Users steady the cabinet with one hand while the other draws out a heavy drawer, and this part gives that hand a hold in the cabinet's right side. Allow 80 N on it. It also fills a gap in the 3 mm outer skin. Measured back from the gap's front end, the gap runs to 79 mm. Its lower edge falls at 30° until 64 mm back and is level from there; its upper edge runs parallel, 193 mm higher.

Behind the skin lies the steel frame sheet, flush with the skin's inner face, which may be opened where the part needs it. A lagged gas pipe stands 31.5 mm in from the skin's outer face. The part is in plain sight and handled daily, indoors; 1,500 a year.

A visible, handled shape with a deep recess suits injection moulding in ABS, and 1,500 a year carry one small tool.

The face plate is 3 mm thick, so it lies flush with the skin, and 0.5 mm short of its neighbours above and below. Its back is bonded to the frame sheet, so no screw shows.

The recess is 55 mm wide and 161 mm long, room for four fingers side by side, and its ends slope at 30° like the gap. It is 24 mm deep. With a 2.5 mm floor it reaches 26.5 mm in, which leaves 5 mm to the pipe's lagging.

Everything draws straight out of the mould: the recess has 3° of draft inside and out, the plate's edge 2°. The floor's edges are rounded 1 mm inside and 3.5 mm outside, so the wall stays even round the corner. The mouth's edge is rounded 1 mm for the fingers.

The part in CadQuery (millimetres):

```python
"""Hand pocket, drawn in its place: x to the right from the cabinet's middle, y back from its front, z up from the floor. The gap's front end is at y = 49."""

from math import cos, radians, tan
import cadquery as cq

HALF = 290
SKIN = 3
INNER = HALF - SKIN
GAP = 0.5  # seam between panels
BODY_Y, SEAM_Z = 49, 743
RAKE = tan(radians(30))  # the gap's edges and the recess's ends share this slope
VISOR_D = 127.5
VISOR_TOE = 113
POCKET_Y, POCKET_Z, POCKET_DEEP, POCKET_FOOT, POCKET_WALL = (64, 119), (596, 757), 24, 551, 2.5


def grown(span, by):
    return span[0] - by, span[1] + by


def raked(y0, y1, low, high, radius):
    """A parallelogram on the cabinet's side that falls toward the rear; low and high hold at y0."""
    fall = (y1 - y0) * RAKE
    points = [(y0, low), (y1, low - fall), (y1, high - fall), (y0, high)]
    return cq.Sketch().polygon([*points, points[0]]).vertices().fillet(radius)


def plate(inset):
    """Corners of the cover plate, with every edge moved inward by inset."""
    front, back = BODY_Y + inset, VISOR_D - inset
    foot, top = POCKET_FOOT + inset, SEAM_Z - inset
    rise = (VISOR_TOE - front) * RAKE
    slant = inset / cos(radians(30))
    mitre = inset * tan(radians(15))
    return [
        (front, POCKET_FOOT + rise + slant),
        (VISOR_TOE + mitre, foot),
        (back, foot),
        (back, top),
        (VISOR_TOE - mitre, top),
        (front, SEAM_Z + rise - slant),
    ]


wall = POCKET_WALL
outside = raked(*grown(POCKET_Y, wall), POCKET_Z[0] - wall * RAKE, POCKET_Z[1] + 3 * wall * RAKE, 3 + wall)

pocket = (
    cq.Workplane("YZ", origin=(INNER, 0, 0))
    .polyline(plate(0)).close()
    .workplane(offset=SKIN)
    .polyline(plate(SKIN * tan(radians(2)))).close()
    .loft(ruled=True)
)
shell = (
    cq.Workplane("YZ", origin=(INNER, 0, 0))
    .placeSketch(outside)
    .extrude(-(POCKET_DEEP + wall - SKIN), taper=3)
)
pocket = pocket.union(shell)
pocket = pocket.faces("|X").faces("<X").edges().fillet(1 + wall)

root = pocket.faces("|X").faces(">X[1]").val().innerWires()[0]
pocket = pocket.newObject(root.Edges()).fillet(GAP)

hollow = (
    cq.Workplane("YZ", origin=(HALF, 0, 0))
    .placeSketch(raked(*POCKET_Y, *POCKET_Z, 3))
    .extrude(-POCKET_DEEP, taper=3)
)
pocket = pocket.cut(hollow)

floor = pocket.faces("|X").faces(">X[1]").val()
face = pocket.faces("|X").faces(">X").val()
pocket = pocket.newObject(floor.Edges() + face.innerWires()[0].Edges()).fillet(1)

result = pocket
```
